Fitters use these sheet-metal snips outdoors, in the cold and with oily gloves. Each steel handle needs a covering that feels warm, doesn't slip and can't be pulled off. 20,000 are needed a year.

Positions are from the pivot axis, with the handle running toward +x and its mid-plane at z = 0. They hold with the handle standing 2.1° open from its shut position.

- Steel neck at x = 86, where the covering starts: y = 18 to 34.5, 12.6 mm thick, sized to 0.1 mm.
- Steel shank: y = 13.5 to 31, 14.5 mm thick from x = 205 on.
- Steel loop: 89 x 58 mm outside, centred at x = 278, y = 43.5, with a rim 10.5 mm wide. Three fingers or the thumb go through it.
- A steel lug at x = 253 stops 1.5 mm short of the tool's centreline when shut. The covering fills that gap and meets its partner there.
- The hand squeezes with up to 400 N and also pulls outward to open.
- The works moulds plastics but has no dipping line.

The lug's gap sets the thickness at 1.5 mm, and I keep that wall everywhere so that it fills and shrinks evenly. A sleeve pushed on from the end would have to stretch over a 58 mm loop, so the covering is moulded in place, in TPE. It wraps the rim and can't come off. The finger opening becomes 65 x 34 mm.

The covering ends in a square step at x = 86, where the closely sized neck lets the mould shut off on steel. From x = 205 on, its long edges are rounded to 5.5 mm for the palm.

The handle must sit centrally in the mould or the wall will vary. Two pairs of 2 mm pins hold the loop from above and below, a third pair limits the shank's bending, and two 2 mm ribs bear on the loop's flanks. Their marks stay: four pin holes and two notches reach the steel, and the two shank marks keep a 0.3 mm skin. I accept these, as they are small.

CAD program (CadQuery, mm):

```python
"""Grip."""

from math import atan2, cos, radians, sin, sqrt, tan
import cadquery as cq

AJAR = 2.1  # degrees that each half stands off the shut position
HEAD = (86, 18.0, 34.5, -6.3, -2.0, 6.3, 1.5)  # x, back, front, under, parting, top, corner radius
DRAFT = 7
SHANK_END, SHANK_INNER, SHANK_OUTER = 205, 13.5, 31
HANDLE_T, HANDLE_R, HANDLE_DRAFT = 14.5, 4, 12
LOOP_X, LOOP_Y, LOOP_L, LOOP_W, LOOP_END_R, LOOP_RIM = 278, 43.5, 89, 58, 23, 10.5
LUG_X, LUG_L, LUG_W, LUG_R = 253, 20, 16, 7.5
BLEND_R = 10
COAT = 1.5
SUPPORTS, SUPPORT_D = [(165, 24), (240, 28), (LOOP_X + (LOOP_L - LOOP_RIM) / 2, LOOP_Y)], 2
RIB_X, RIB_W, RIB_UNDER, RIB_DRAFT = 290, 2, 3, 3


def section(x, back, front, under, parting, top, r):
    """The forging's six-sided section, drafted both ways from the parting."""
    down, up = (height * tan(radians(DRAFT)) for height in (parting - under, top - parting))
    points = [
        (back + down, under),
        (front - down, under),
        (front, parting),
        (front - up, top),
        (back + up, top),
        (back, parting),
    ]
    six = cq.Face.makeFromWires(cq.Wire.makePolygon([cq.Vector(x, y, z) for y, z in points], close=True))
    corners = [v for v in six.Vertices() if abs(v.Center().z - parting) > 0.01]
    return six.fillet2D(r, corners).outerWire()


def oval_join(inset):
    """Where the loop's end and side arcs meet, from the middle of the loop."""
    a, b, end_r = LOOP_L / 2 - inset, LOOP_W / 2 - inset, LOOP_END_R - inset
    side_r = (a * a + b * b - 2 * a * end_r) / (2 * (b - end_r))
    join = atan2(side_r - b, a - end_r)
    return a - end_r + end_r * cos(join), end_r * sin(join)


def oval(inset):
    """The loop's outline of four arcs, or a line that lies so far inside it."""
    a, b = LOOP_L / 2 - inset, LOOP_W / 2 - inset
    x, y = oval_join(inset)
    return (
        cq.Workplane("XY", origin=(LOOP_X, LOOP_Y, 0))
        .moveTo(x, -y)
        .threePointArc((a, 0), (x, y))
        .threePointArc((0, b), (-x, y))
        .threePointArc((-a, 0), (-x, -y))
        .threePointArc((0, -b), (x, -y))
        .wire()
        .val()
    )


def ajar(x, y):
    """A point of the shut half, turned to where it stands ajar."""
    turn = radians(AJAR)
    return x * cos(turn) - y * sin(turn), x * sin(turn) + y * cos(turn)


def blend(centre, r, line_y, way_x, way_y, out):
    """Ends of the blend between a level line and an arc: on the line, on the arc."""
    cx, cy = centre
    y = line_y + way_y * BLEND_R
    x = cx + way_x * sqrt((r + BLEND_R) ** 2 - (y - cy) ** 2)
    part = (r + out) / (r + BLEND_R)
    return (x, y - way_y * (BLEND_R - out)), (cx + (x - cx) * part, cy + (y - cy) * part)


def outline(out):
    """Outline of shank, stop lug and loop, grown by so much."""
    flat = LUG_L / 2 - LUG_R
    loop_under = LOOP_Y - LOOP_W / 2
    # the coated lugs meet when shut
    back_line, back_arc = blend(ajar(LUG_X - flat, COAT + LUG_R), LUG_R, SHANK_INNER, -1, -1, out)
    front_line, front_arc = blend(ajar(LUG_X + flat, COAT + LUG_R), LUG_R, loop_under, 1, -1, out)
    loop_end = (LOOP_X - LOOP_L / 2 + LOOP_END_R, LOOP_Y)
    loop_line, loop_arc = blend(loop_end, LOOP_END_R, SHANK_OUTER, -1, 1, out)
    x, y = oval_join(-out)
    return (
        cq.Workplane("XY")
        .moveTo(SHANK_END, SHANK_INNER - out)
        .lineTo(*back_line)
        .tangentArcPoint(back_arc, relative=False)
        .tangentArcPoint(ajar(LUG_X - flat, COAT - out), relative=False)
        .lineTo(*ajar(LUG_X + flat, COAT - out))
        .tangentArcPoint(front_arc, relative=False)
        .tangentArcPoint(front_line, relative=False)
        .lineTo(LOOP_X, loop_under - out)
        .tangentArcPoint((LOOP_X + x, LOOP_Y - y), relative=False)
        .tangentArcPoint((LOOP_X + x, LOOP_Y + y), relative=False)
        .tangentArcPoint((LOOP_X - x, LOOP_Y + y), relative=False)
        .tangentArcPoint(loop_arc, relative=False)
        .tangentArcPoint(loop_line, relative=False)
        .lineTo(SHANK_END, SHANK_OUTER + out)
        .close()
        .val()
    )


def drafted(first, last, z_first, z_last):
    """Solid with straight drafted walls between two outlines."""
    wires = [first.moved(cq.Location((0, 0, z_first))), last.moved(cq.Location((0, 0, z_last)))]
    return cq.Workplane(obj=cq.Solid.makeLoft(wires, True))


def handle(coat):
    """Shank, stop lug and loop, grown by the thickness of a coat."""
    height = HANDLE_T / 2 + coat
    top_out = coat - height * tan(radians(HANDLE_DRAFT))
    opening = drafted(oval(LOOP_RIM + coat), oval(LOOP_RIM + top_out), 0, height)
    body = (
        drafted(outline(coat), outline(top_out), 0, height)
        .cut(opening)
        .faces(">Z")
        .edges("not <X")
        .fillet(HANDLE_R + coat)
        .mirror("XY", union=True)
    )
    x, back, front, under, parting, top, r = HEAD
    start = section(x, back - coat, front + coat, under - coat, parting, top + coat, r + coat)
    shank = cq.Solid.makeLoft([start, body.faces("<X").val().outerWire()])
    return body.union(cq.Workplane(obj=shank))


def support_pins():
    return (
        cq.Workplane("XY", origin=(0, 0, HANDLE_T / 2))
        .pushPoints(SUPPORTS)
        .circle(SUPPORT_D / 2)
        .extrude(2 * COAT)
        .mirror("XY", union=True)
    )


def side_ribs():
    depth = HANDLE_T / 2
    spread = depth * tan(radians(RIB_DRAFT))
    core = drafted(oval(COAT), oval(COAT + spread), -RIB_UNDER, -RIB_UNDER - depth)
    return (
        cq.Workplane("XZ", origin=(RIB_X, LOOP_Y, -RIB_UNDER))
        .polyline([
            (-RIB_W / 2, 0),
            (RIB_W / 2, 0),
            (RIB_W / 2 + spread, -depth),
            (-RIB_W / 2 - spread, -depth),
        ])
        .close()
        .extrude(LOOP_W / 2 + COAT, both=True)
        .cut(core)
    )


result = handle(COAT).cut(handle(0)).cut(support_pins()).cut(side_ribs())
```
